This plate closes the frame of a prosthetic hand and is the second support of its shafts. With the origin on the motor's axis, z = 0 on the plate's inner face and y toward the fingers, it meets a 22 mm motor that passes through, a base at y -17.5 whose two M2.5 posts touch the inner face at (±10.6, -10.6), a motor flange on the outer face with M2.5 screws at (±10.6, 10.6), an M12 × 0.5 bearing plug at (0, 18), a 6 mm knuckle shaft at (-17.5, 36.1) that runs on through the plate to carry two fingers and presses sideways with up to 450 N, the 4.5 mm end of a thumb shaft at (23, 33) with its shoulder at z -11 and up to 300 N, and a limit switch with M2 screws at (-10.1, 25.3) and (-14.7, 20.7). Two 0.9 mm leads must pass inside near the base, in a silicone sleeve 2.6 mm outside and 2 mm inside that guards them from the sheet's edge; the yearly need is 2,000, under a glove that lets in some sweat.

The thumb shaft's seat lies 11 mm below the rest of the plate. Milling that step from solid would turn most of a thick block into chips, so I cut 2.5 mm sheet and crank it. 5052-H32 takes the two 55° bends at an inside radius equal to its thickness.

Bends scatter, but the shaft's shoulder needs an exact height. The ear is therefore bent 0.3 mm too deep and faced, which leaves 2.2 mm. Both shaft seats are reamed in one jig after bending. The knuckle seat then bears 450 N / (6 × 2.5 mm) = 30 MPa.

The shafts locate the plate, so the post holes are 2.9 mm wide for M2.5 and only clamp, and the plate ends 0.2 mm short of the base. The crank narrows from 27.5 to 14.3 mm toward the ear. The motor's hole is 22.5 mm, the leads' hole 2.6 mm, and the plate is anodised.

The part in CadQuery (millimetres):

```python
"""Motor plate. Here the motor's axis stands at (0, 45), so y is 45 more than from that axis; z = 0 is the plate's inner face."""

import math
import cadquery as cq


def polar(radius, angle, about=(0, 0)):
    return (about[0] + radius * math.cos(math.radians(angle)), about[1] + radius * math.sin(math.radians(angle)))


HUB_LEAD = 0.2
DISC_Y = 15.5
DISC_T = 7.8
DRAG_T = 1
BASE_Y = DISC_Y + DISC_T + DRAG_T
BASE_T = 3.2
DECK = BASE_Y + BASE_T
FAST_MODULE = 0.6
PINION_TEETH = 15
WHEEL_TEETH = 45
SLOW_MODULE = 0.8
COUNTER_TEETH = 11
SECTOR_TEETH = 52
MOTOR = (0, 45)
COUNTER = (0, MOTOR[1] + FAST_MODULE * (PINION_TEETH + WHEEL_TEETH) / 2)
KNUCKLE_ANGLE = 134
KNUCKLE = polar(SLOW_MODULE * (COUNTER_TEETH + SECTOR_TEETH) / 2, KNUCKLE_ANGLE, COUNTER)
THUMB = (23, 78)
INSIDE_R = 3.5
PLATE_T = 2.5
PLATE_W = 34
PLATE_GAP = 0.2
PLATE_WAIST, PLATE_NECK, KNUCKLE_EAR_R, THUMB_EAR_R = (-17, 55), (-8, 84.5, -4), 6, 5
CRANK_FROM, CRANK_DROP, CRANK_ANGLE, CRANK_R, K_FACTOR = 9.5, 11, 55, 2.5, 0.38
CRANK_WIDE, CRANK_NARROW = (-16.5, 11), (-9, 5.3)
EAR_FACING = 0.3  # the ear is bent this much deeper and then faced, which takes the bends' scatter out of the height of the thumb shaft's seat
POST_HOLE = 2.9  # wide: the two pivot shafts locate the plate, and the post screws only clamp it
WIRE_HOLE, WIRE_HOLE_D = (-14.5, 30.6), 2.6
PLUG_THREAD = 12
MOTOR_D = 22
MOTOR_WAY = MOTOR_D + 0.5  # through the plate and the flange
FLANGE_SCREW_R = 15
FLANGE_ANGLES = (45, 135, 225, 315)
KNUCKLE_D = 6
THUMB_SPIGOT = (4.5, 1.8)
LIMIT_AT, LIMIT_ANGLE, LIMIT_PITCH = (-12.4, 68), 44, 6.5
LIMIT_HOLE = 2.6  # wide, so that the switch is set to the finger that presses it before its screws are tightened


def belt(corners):
    """The outline that a belt takes anticlockwise round corners (x, y) and rounds (x, y, radius); a negative radius is hollow."""
    rounds = [(c[:2], c[2] if len(c) > 2 else 0) for c in corners]
    runs = []
    for (a, ra), (b, rb) in zip(rounds, rounds[1:] + rounds[:1]):
        way = math.atan2(b[1] - a[1], b[0] - a[0]) + math.asin((ra - rb) / math.dist(a, b))
        out = math.degrees(way) - 90
        runs.append((polar(ra, out, a), polar(rb, out, b)))
    outline = cq.Workplane("XY").moveTo(*runs[0][0])
    for (_, end), (following, _) in zip(runs, runs[1:] + runs[:1]):
        outline = outline.lineTo(*end)
        if math.dist(end, following) > 1e-6:
            outline = outline.tangentArcPoint(following, relative=False)
    return outline.close()


def led_bore(diameter, length, lead=HUB_LEAD):
    """A bore from z = 0 up, with a lead-in on the side where its shaft enters."""
    r = diameter / 2
    return (
        cq.Workplane("XZ")
        .polyline([(r + lead, 0), (r, lead), (r, length), (0, length), (0, 0)])
        .close()
        .revolve(360, (0, 0, 0), (0, 1, 0))
    )


def shift(x=0, y=0, z=0):
    return cq.Location((x, y, z))


def turn(axis, angle):
    return cq.Location((0, 0, 0), axis, angle)


CRANK_WAY = math.degrees(math.atan2(THUMB[1] - COUNTER[1], THUMB[0] - COUNTER[0]))
CRANK_FRAME = shift(*COUNTER) * turn((0, 0, 1), CRANK_WAY) * shift(CRANK_FROM)  # on the first bend, x toward the thumb's pivot
BEND_L = math.radians(CRANK_ANGLE) * (CRANK_R + K_FACTOR * PLATE_T)
BEND_RUN, BEND_RISE = polar(2 * CRANK_R + PLATE_T, CRANK_ANGLE - 90, (0, 2 * CRANK_R + PLATE_T))
SLANT_L = (CRANK_DROP + EAR_FACING - BEND_RISE) / math.sin(math.radians(CRANK_ANGLE))
CRANK_RUN = polar(SLANT_L, CRANK_ANGLE)[0] + BEND_RUN
EAR_L = math.dist(THUMB, COUNTER) - CRANK_FROM - CRANK_RUN
LIMIT_SCREWS = [polar(side * LIMIT_PITCH / 2, LIMIT_ANGLE, LIMIT_AT) for side in (1, -1)]
FLANGE_SCREWS = [polar(FLANGE_SCREW_R, a, MOTOR) for a in FLANGE_ANGLES]
PLATE_HOLES = [(MOTOR, MOTOR_WAY), (COUNTER, PLUG_THREAD), (WIRE_HOLE, WIRE_HOLE_D), *[(p, LIMIT_HOLE) for p in LIMIT_SCREWS],
               *[(p, 2.5) for p in FLANGE_SCREWS[:2]], *[(p, POST_HOLE) for p in FLANGE_SCREWS[2:]]]
PLATE_SEATS = [((*KNUCKLE, 0), KNUCKLE_D), ((*THUMB, -CRANK_DROP), THUMB_SPIGOT[0])]  # reamed in one jig after bending


def motor_plate_outline():
    ends = [(CRANK_FRAME * shift(0, y)).toTuple()[0][:2] for y in CRANK_WIDE]
    return belt([(-PLATE_W / 2, DECK + PLATE_GAP), (PLATE_W / 2, DECK + PLATE_GAP), *ends, PLATE_NECK, (*KNUCKLE, KNUCKLE_EAR_R), PLATE_WAIST])


def ear_outline():
    return belt([(0, CRANK_NARROW[0]), (EAR_L, 0, THUMB_EAR_R), (0, CRANK_NARROW[1])])


def across(frame, along):
    """The sheet's section at that length along the crank, which narrows evenly."""
    low, high = (a + (b - a) * along / (2 * BEND_L + SLANT_L) for a, b in zip(CRANK_WIDE, CRANK_NARROW))
    return cq.Wire.makePolygon([(0, low, 0), (0, high, 0), (0, high, PLATE_T), (0, low, PLATE_T)], close=True).moved(frame)


def bent(frame, centre, angle):
    return frame * shift(z=centre) * turn((0, 1, 0), angle) * shift(z=-centre)


slant = bent(CRANK_FRAME, -CRANK_R, CRANK_ANGLE) * shift(SLANT_L)
ear = bent(slant, PLATE_T + CRANK_R, -CRANK_ANGLE)
down = [across(bent(CRANK_FRAME, -CRANK_R, CRANK_ANGLE * k / 4), BEND_L * k / 4) for k in range(5)]
level = [across(bent(slant, PLATE_T + CRANK_R, -CRANK_ANGLE * k / 4), BEND_L + SLANT_L + BEND_L * k / 4) for k in range(5)]

plate = (
    motor_plate_outline()
    .extrude(PLATE_T)
    .edges("|Z")
    .edges(cq.selectors.NearestToPointSelector((*PLATE_WAIST, PLATE_T / 2)))
    .fillet(2 * INSIDE_R)
)
for sections in (down, [down[-1], level[0]], level):
    plate = plate.union(cq.Workplane(obj=cq.Solid.makeLoft(sections)))
plate = plate.union(cq.Workplane(obj=ear_outline().extrude(PLATE_T).val().moved(ear)))
plate = plate.cut(cq.Workplane("XY", origin=(*THUMB, -CRANK_DROP)).rect(50, 50).extrude(-5))
for place, diameter in PLATE_HOLES:
    plate = plate.cut(cq.Workplane("XY").moveTo(*place).circle(diameter / 2).extrude(CRANK_DROP, both=True))
for place, diameter in PLATE_SEATS:
    plate = plate.cut(led_bore(diameter, PLATE_T).translate(place))

result = plate
```
